Inside a robot's base, loose leads must stay off the turning drive wheels, and fingers must not reach the tread through the slot over the bumper. One cover per wheel is wanted, 1,000 a year.

Datum: the wheel's middle plane and the floor.

- Wheel: 150 diameter, 36 wide. Its axle rises and falls between z 65 and 85 and shifts up to 3 mm fore and aft.
- Bearing housing: 44 mm round, enters from inboard and moves with the axle.
- Chassis plate: z 70 to 76, open round the wheel, outer edge 17.5 outboard. M4 threads 12 inboard, 93 ahead and behind.
- Bumper: top at z 68, slides inward under the cover.
- Base shell: inside radius 303 at z 118 and 294 at z 170, from an axis 263.5 inboard.
- Dry, no load beyond a hand or a lead.

The cover is a thin hollow shape with almost no load, needed 1,000 times a year. I mould it in black ABS with 2 mm walls.

An arch of 84 mm radius is centred at z 85, the top of the axle's travel. Inside, that leaves 7 mm over the tread at the highest point and about 4 mm in front when the axle shifts. The cover is 47 mm wide at its foot. Its sides lean in by 1° and the arch's legs spread by 3°, so it drops off its core.

The inboard side has an arched notch of 28 mm radius, open below, through which the 44 mm housing moves with about 3 mm to spare at the top of its travel. The outboard side passes outside the chassis edge down to z 69. That closes the slot against fingers and still lets the bumper slide beneath.

A 2.5 mm foot lies on the chassis with a 5 mm hole at each end for the two screws. The part is symmetrical fore and aft, so one mould serves both wheels.

CAD program (CadQuery, mm):

```python
"""Wheel guard. It stands on the chassis; its outer side reaches down past the plate's edge."""

import math
import cadquery as cq

CHASSIS_Z = 70
CHASSIS_T = 6
CHASSIS_TOP = CHASSIS_Z + CHASSIS_T
WHEEL_D = 150
GUARD_R, GUARD_Z, GUARD_LOW, GUARD_W, GUARD_WALL, GUARD_EAR, GUARD_HOLES = 84, 85, 69, 47, 2, (20, 2.5), [(-12, -93), (-12, 93)]


def sin(degrees):
    return math.sin(math.radians(degrees))


def cos(degrees):
    return math.cos(math.radians(degrees))


def tan(degrees):
    return math.tan(math.radians(degrees))


def block(x0, x1, y0, y1, z0, z1):
    return cq.Workplane("XY", origin=(x0, y0, z0)).box(x1 - x0, y1 - y0, z1 - z0, centered=False)


def level(z):
    return cq.Workplane("XY", origin=(0, 0, z))


def guard_flanks(w, inboard=0):
    """All that lies w inside the wheel guard's two drafted sides, and further inboard."""
    high = GUARD_Z + GUARD_R + 1
    foot, top = (GUARD_W / 2 - w - (z - GUARD_LOW) * tan(1) for z in (GUARD_LOW, high))
    return (
        cq.Workplane("XZ")
        .polyline([(-foot - inboard, GUARD_LOW), (foot, GUARD_LOW), (top, high), (-top - inboard, high)])
        .close()
        .extrude(2 * GUARD_R, both=True)
    )


def guard_arch(r):
    """An arch about the axle at the top of its travel, with legs that spread."""
    spread = 3
    knee = (r * cos(spread), GUARD_Z + r * sin(spread))
    foot = (knee[0] + (knee[1] - GUARD_LOW) * tan(spread), GUARD_LOW)
    return (
        cq.Workplane("YZ")
        .moveTo(*knee)
        .threePointArc((0, GUARD_Z + r), (-knee[0], knee[1]))
        .lineTo(-foot[0], foot[1])
        .lineTo(*foot)
        .close()
        .extrude(GUARD_W, both=True)
    )


def guard_body(w=0):
    return guard_arch(GUARD_R - w).intersect(guard_flanks(w))


def guard_notch():
    """The bearing housing passes through the inner side."""
    return guard_arch(28).intersect(block(-GUARD_W, 0, -WHEEL_D, WHEEL_D, 0, WHEEL_D))


ears = (
    level(CHASSIS_TOP)
    .center(GUARD_HOLES[1][0], 0)
    .rect(GUARD_EAR[0], 2 * GUARD_HOLES[1][1] + 14)
    .extrude(GUARD_EAR[1])
    .edges("|Z")
    .fillet(5)
)

guard = (
    guard_body()
    .union(ears)
    .cut(guard_body(GUARD_WALL))
    .cut(guard_flanks(GUARD_WALL, 10).intersect(block(-GUARD_W, GUARD_W, -WHEEL_D, WHEEL_D, 0, CHASSIS_TOP)))
    .cut(guard_notch())
    .cut(level(CHASSIS_TOP).pushPoints(GUARD_HOLES).circle(5 / 2).extrude(6, both=True))
)

result = guard
```
